Design the beam that carries two wheel drives, back to back, as a robot's rocking front axle. The datum is the pivot, where the drives' common axis crosses a lengthwise pin.

On each side, going outward: motor 30 mm across from 26 to 60 mm, gearhead 36 mm across from 60 to 84, then a bearing block 42 wide and 36 high to 94. There a 3 mm end plate, 45 wide and 39 high, is welded on. Complete drives must drop in from above.

The pin runs in two bushes, 10 mm outside, with 1 mm flanges. They sit between supports 51.3 mm apart, with a 1 mm shim and 0.3 mm of play. Rubber strips, 46.8 to 56.8 mm out with their tops 20.8 mm below the pivot, must stop the swing at 3°.

Each wheel, 134 mm out, brings 41 N up, 30 N fore or aft and 1.5 N·m of bending. 300 a year, indoors.

Drives that drop in from above call for a channel open at the top. I fold it from 2 mm DC01, which also welds well to the end plates. It is 188 mm long.

The gap between the supports leaves 51.3 − 1.3 − 2 = 48 mm outside, so 44 mm inside, and the 42 mm blocks fit. The underside lies 17.8 mm below the pivot, which makes it meet the rubber at 3°. The web's upper face is then at 15.8 mm: the motors clear it by 0.8 mm, but gearheads and blocks reach down to 18 mm. The web is therefore notched 30 mm wide from 59 mm outward.

At the middle the upright bending is 41 × 0.134 + 1.5 = 7 N·m. The two 39 mm walls alone, less the bush holes, take it at about 7 MPa, and the 30 N fore or aft adds under 2 MPa.

Both 10 mm bush seats are reamed in line after welding, since the heat moves them. Then the cradle is powder coated, with the seats and the faces under the bush flanges masked: a coat of 0.08 mm would close the seats by 0.16 mm and take as much from the 0.3 mm of play.

The model, in build123d:

```python
"""Cradle. A channel along Y, open at the top, its origin on the pivot."""

from build123d import *

WHEEL_D = 101.6
AXLE_Z = WHEEL_D / 2
SHEET, BEND_R = 2, 2
BLOCK_Y = 94
CRADLE_W = 48
CRADLE_BOTTOM = 33
CRADLE_TOP = 72
CRADLE_NOTCH = (30, 59)  # width, and where it starts
BUSH_D = 10


def bent_section(points, radius, thickness=SHEET):
    """Section of a bent strip whose outside runs through the points, turning left by right angles."""
    ways = [(Vector(b) - Vector(a)).normalized() for a, b in zip(points, points[1:])]
    left = [Vector(-w.Y, w.X) * thickness for w in ways]
    inside = [Vector(p) + shift for p, shift in zip(points, [left[0], *(a + b for a, b in zip(left, left[1:])), left[-1]])]
    with BuildSketch() as section:
        with BuildLine():
            FilletPolyline(*points, radius=radius + thickness)
            FilletPolyline(*inside, radius=radius)
            Line(points[0], inside[0])
            Line(points[-1], inside[-1])
        make_face()
    return section.sketch


low, high, half = CRADLE_BOTTOM - AXLE_Z, CRADLE_TOP - AXLE_Z, CRADLE_W / 2
section = bent_section([(-half, high), (-half, low), (half, low), (half, high)], BEND_R)
with BuildPart() as cradle:
    extrude(Plane.XZ * section, BLOCK_Y, both=True)
    with BuildSketch(Plane.XY.offset(low)):
        with Locations((0, BLOCK_Y), (0, -BLOCK_Y)):
            RectangleRounded(CRADLE_NOTCH[0], 2 * (BLOCK_Y - CRADLE_NOTCH[1]), BEND_R)
    extrude(amount=SHEET, mode=Mode.SUBTRACT)
    with Locations(Plane.YZ):
        Hole(BUSH_D / 2)

result = cradle.part
```
